This half of a strap buckle has two jobs on a drum case: it snaps into a socket, and it lets the user tighten the strap by pulling a loose tail.

Measured from the joint face, into the socket:
- Mouth 44 × 9 mm, 39 mm deep, with a central guide way 5 mm wide; the walls of both lean in by 0.5° a side.
- Side windows from 19 to 37 mm deep; their front edges slope by 15° so that hooks can bite.
- Stops at ±13.7 mm limit inward bending.
- Finger and thumb press through the windows; 40 N must open it.

On the strap side:
- Webbing 38 × 1.5 mm, threaded by hand; it must hold its setting under load and let go when the buckle is tilted.
- Pull of 260 N lasting, 700 N once.

The socket's outside is 48 × 12 mm, and the two should match. Made 5,000 times a year for use in rain and frost.

Spring and hook in one piece call for a stiff plastic that bends without tiring, so this is acetal, injection moulded.

Each prong is 3.6 × 8 mm and thickens to 5.2 mm toward its hook. The hook overlaps the window's edge by about 1.3 mm, on a 15° undercut that tightens under pull. With the strap slack, the hook must move 1.3 mm at 19 mm from the root. Pinched at 28 mm, and taken as 3.6 mm thick throughout (31.1 mm⁴, modulus 2,800 MPa), the prong needs about 1.3 × 6 × 2,800 × 31.1 / (19² × (3 × 28 − 19)) = 29 N, under the 40 N allowed. At the root that makes 29 × 28 / 17.3 = 47 MPa, inside acetal's yield strength of about 65 MPa. A post 4 mm wide and 30 mm long enters the guide way before the hooks catch and centres the plug.

Behind the joint, two bars cross a 39.5 mm slot. The webbing turns round the thick middle bar, and its loaded layer presses the tail against the end bar. Three saw teeth on each, 0.4 mm deep, bite against the pull but let the tail be drawn tight. Tilting the plug opens the pinch. How well the teeth hold depends on the webbing's friction, so a first moulding needs a slip test.

CAD program (FreeCAD, mm):

```python
"""Buckle plug."""

import FreeCAD as App
import Part
from FreeCAD import Vector
from math import atan2, cos, degrees, radians, sin, tan

DRAFT = 1
BUCKLE_W, BUCKLE_H, BUCKLE_TIP, BUCKLE_EDGE, BUCKLE_SEAM, SLOT_W = 48, 12, 10, 1, 0.5, 39.5
WINDOW_FROM = 19
MOUTH_W = 44
SOCKET_DEEP = 39
CORE_DRAFT = 0.5
PLUG_L, PLUG_HEAD = 22, 3.5
PRONG_X = 20.8
PRONG_T = 3.6
PRONG_H = 8
PRONG_TIP = 2
PRONG_ROOT_R = 1.5
NECK_T, NECK_L, NECK_R = 5.2, 10, 0.8  # each prong thickens toward its hook
CATCH, CATCH_PLAY, HOOK, HEAD_SWELL = 2.3, 0.3, 15, 0.2  # the pull draws the hooked shoulders deeper
POST_W, POST_L = 4, 30
CORE_W, CORE_L, CORE_PITCH, CORE_COUNT = 1.5, 7, 9, 5  # the thick middle bar and the prongs' heads are cored out
MIDDLE_BAR, MIDDLE_BAR_T = ((-11.2, 0.6), (-8.8, 2.9)), 6
END_BAR, END_BAR_T = ((-17.3, -2.7), (-19.6, 1)), 4.4
TOOTH_D, TOOTH_FROM, TOOTH_PITCH, TOOTH_COUNT = 0.4, 25, 30, 3  # depth, then degrees round the edge


def drafted(plan, heights, taper):
    """The plan, a function of its inset, raised through the heights with draft from the mould's parting at 0."""
    sections = [plan(abs(z) * tan(radians(taper))).translated(Vector(0, 0, z)) for z in heights]
    return Part.makeLoft(sections, True, True)


def rounded(centres, radius):
    """The outline round equal discs at the centres, which run counterclockwise."""
    edges = []
    for i, centre in enumerate(centres):
        after = centres[(i + 1) % len(centres)]
        come = (centre - centres[i - 1]).normalize()
        go = (after - centre).normalize()
        corner = (come - go).normalize()
        side_in, side_out = Vector(come.y, -come.x, 0), Vector(go.y, -go.x, 0)
        start, end = centre + side_in * radius, centre + side_out * radius
        edges.append(Part.Arc(start, centre + corner * radius, end).toShape())
        edges.append(Part.LineSegment(end, after + side_out * radius).toShape())
    return Part.Wire(edges)


def prism(points, along):
    return Part.Face(Part.makePolygon(points + points[:1])).extrude(along)


def buckle_frame(length, slot):
    """The outside of a buckle half, from the joint along y: it thins and forks toward its strap."""
    slope = tan(radians(DRAFT))
    side = prism(
        [Vector(-BUCKLE_W, y, z) for y, z in [
            (0, 0), (BUCKLE_H / 2 * slope, -BUCKLE_H / 2), (length - BUCKLE_H, -BUCKLE_H / 2),
            (length, -BUCKLE_TIP / 2), (length, BUCKLE_TIP / 2), (length - BUCKLE_H, BUCKLE_H / 2),
            (BUCKLE_H / 2 * slope, BUCKLE_H / 2),
        ]],
        Vector(2 * BUCKLE_W, 0, 0),
    )
    ends = [e for e in side.Edges if e.CenterOfMass.y > length - 0.01 and abs(e.CenterOfMass.x) < 1]
    side = side.makeFillet(BUCKLE_TIP / 3, ends)

    half_w = BUCKLE_W / 2
    narrow = half_w - BUCKLE_H * slope
    flanks = prism(
        [Vector(x, -1, z) for x, z in [
            (half_w, 0), (narrow, BUCKLE_H), (-narrow, BUCKLE_H),
            (-half_w, 0), (-narrow, -BUCKLE_H), (narrow, -BUCKLE_H),
        ]],
        Vector(0, length + 2, 0),
    )
    frame = side.common(flanks)

    # the rims of both flanks, without the parting line at mid-height
    rims = [
        e for e in frame.Edges
        if abs(e.CenterOfMass.x) > SLOT_W / 2 and e.CenterOfMass.y > 1 and abs(e.CenterOfMass.z) > 0.1
    ]
    frame = frame.makeFillet(BUCKLE_EDGE, rims)

    seams = [
        Part.makeCylinder(BUCKLE_SEAM, 2 * BUCKLE_W, Vector(-BUCKLE_W, 0, z), Vector(1, 0, 0))
        for z in (-BUCKLE_H / 2, BUCKLE_H / 2)
    ]
    x = SLOT_W / 2 - BUCKLE_EDGE
    near, far = slot + BUCKLE_EDGE, 2 * length - slot - BUCKLE_EDGE
    corners = [Vector(-x, near, 0), Vector(x, near, 0), Vector(x, far, 0), Vector(-x, far, 0)]
    opening = drafted(lambda inset: rounded(corners, BUCKLE_EDGE - inset), (-BUCKLE_H, 0, BUCKLE_H), -DRAFT)
    return frame.cut(seams).cut(opening)


def strap_bar(centres, thickness, side):
    """A bar of the adjuster; its edge nearer the joint is toothed in front (side 1, toward +z) or behind (-1)."""
    r, pitch = thickness / 2, side * TOOTH_PITCH
    (y0, z0), (y1, z1) = min(centres), max(centres)
    lean = degrees(atan2(z1 - z0, y1 - y0))
    start, end = lean - 90 * side, lean + 90 * side
    first = side * TOOTH_FROM
    last = first + TOOTH_COUNT * pitch
    half = SLOT_W / 2 + 0.5

    def rim(angle, radius=r, y=y1, z=z1):
        return Vector(-half, y + radius * cos(radians(angle)), z + radius * sin(radians(angle)))

    teeth = [rim(first)]
    for i in range(TOOTH_COUNT):
        angle = first + i * pitch
        teeth += [rim(angle, r - TOOTH_D), rim(angle + pitch)]
    outline = Part.Wire([
        Part.Arc(rim(start), rim((start + first) / 2), rim(first)).toShape(),
        *Part.makePolygon(teeth).Edges,
        Part.Arc(rim(last), rim((last + end) / 2), rim(end)).toShape(),
        Part.LineSegment(rim(end), rim(end, r, y0, z0)).toShape(),
        Part.Arc(rim(end, r, y0, z0), rim(lean + 180, r, y0, z0), rim(start, r, y0, z0)).toShape(),
        Part.LineSegment(rim(start, r, y0, z0), rim(start)).toShape(),
    ])
    return Part.Face(outline).extrude(Vector(2 * half, 0, 0))


def middle(bar):
    return [(a + b) / 2 for a, b in zip(*bar)]


def bar_core(y, z):
    """A row of pockets from behind, as far as the middle of a bar."""
    reach = (CORE_L - CORE_W) / 2
    centres = [Vector(-reach, 0, 0), Vector(reach, 0, 0)]
    pocket = drafted(lambda inset: rounded(centres, CORE_W / 2 - inset), (-BUCKLE_H, 0), -CORE_DRAFT)
    return [
        pocket.translated(Vector((i - (CORE_COUNT - 1) / 2) * CORE_PITCH, y, z))
        for i in range(CORE_COUNT)
    ]


def ledge(x):
    """The edge of a window that a prong's shoulder hooks over."""
    return x, WINDOW_FROM - (x - MOUTH_W / 2) * tan(radians(HOOK))


inner, tip = PRONG_X - PRONG_T, SOCKET_DEEP - 1
barb = (PRONG_X + CATCH, ledge(PRONG_X + CATCH)[1] + CATCH_PLAY)
neck = barb[1] + CATCH * tan(radians(HOOK))
bend = NECK_R * tan(radians(90 + HOOK) / 2)  # from the neck's corner to the ends of its fillet
rise = tip - barb[1]
swell, lean = degrees(atan2(HEAD_SWELL, 1)), degrees(atan2(CATCH, rise))
bulge = tan(radians(swell + lean) / 2) / 2  # of the head's arc, per length of chord
head = ((barb[0] + PRONG_X) / 2 + bulge * rise, (barb[1] + tip) / 2 + bulge * CATCH)


# a spring prong: its shoulder catches in the window, its curved head leads in
def prong(inset):
    def at(x, y, *facing):
        """A point of the outline, set in from the one or two sides there, which face these ways in degrees."""
        way = radians(facing[0] + facing[-1]) / 2
        reach = inset / cos(radians(facing[0] - facing[-1]) / 2)
        return Vector(x - reach * cos(way), y - reach * sin(way), 0)

    def hollow(x, y, radius, start, end):
        """A concave fillet about (x, y), between sides that face these ways."""
        r = radius + inset
        ways = [radians(a) for a in (start, (start + end) / 2, end)]
        return Part.Arc(*[Vector(x - r * cos(a), y - r * sin(a), 0) for a in ways])

    flank = Part.BSplineCurve()
    flank.interpolate(
        Points=[
            at(inner, neck - NECK_L, 180),
            at(PRONG_X - NECK_T, neck, 180),
            at(PRONG_X - PRONG_TIP, neck + NECK_L, 180),
            at(PRONG_X - PRONG_TIP, tip, 180, 90),
        ],
        InitialTangent=Vector(0, 1, 0),
        FinalTangent=Vector(0, 1, 0),
    )
    curves = [
        flank,
        Part.Arc(at(PRONG_X, tip, 90, swell + 2 * lean), at(*head, lean), at(*barb, -swell, -90 - HOOK)),
        hollow(PRONG_X + NECK_R, neck - bend, NECK_R, -90 - HOOK, 0),
        hollow(PRONG_X + PRONG_ROOT_R, PRONG_ROOT_R, PRONG_ROOT_R, 0, 90),
        Part.LineSegment(at(PRONG_X + 1.5 * PRONG_ROOT_R, 0, 90), at(PRONG_X, -1, 90)),
        Part.LineSegment(at(inner, -1, 90), at(inner - 2 * PRONG_ROOT_R, 0, 90)),
        hollow(inner - PRONG_ROOT_R, PRONG_ROOT_R, PRONG_ROOT_R, 90, 180),
    ]
    # straight lines join each curve to the next
    edges = []
    for curve, following in zip(curves, curves[1:] + curves[:1]):
        edges.append(curve.toShape())
        edges.append(Part.LineSegment(curve.EndPoint, following.StartPoint).toShape())
    return Part.Wire(edges)


right_prong = drafted(prong, (-PRONG_H / 2, 0, PRONG_H / 2), DRAFT)
prongs = [right_prong, right_prong.mirror(Vector(0, 0, 0), Vector(1, 0, 0))]

post_to = POST_L - POST_W / 2
post_ends = [Vector(0, -1, 0), Vector(0, post_to, 0)]
post = drafted(lambda inset: rounded(post_ends, POST_W / 2 - inset), (-PRONG_H / 2, 0, PRONG_H / 2), DRAFT)

eye_ends = [Vector(inner + 1.8, neck + 3, 0), Vector(inner + 3.5, neck + 7, 0)]
eye = drafted(lambda inset: rounded(eye_ends, CORE_W / 2 - inset), (-PRONG_H, 0, PRONG_H), -CORE_DRAFT)
eyes = [eye, eye.mirror(Vector(0, 0, 0), Vector(1, 0, 0))]

plug = buckle_frame(PLUG_L, PLUG_HEAD).rotated(Vector(0, 0, 0), Vector(0, 0, 1), 180)
plug = plug.multiFuse([
    strap_bar(MIDDLE_BAR, MIDDLE_BAR_T, 1),
    strap_bar(END_BAR, END_BAR_T, -1),
    *prongs,
    post,
])
plug = plug.cut(bar_core(*middle(MIDDLE_BAR)) + eyes).removeSplitter()

result = plug
Part.show(result)
```
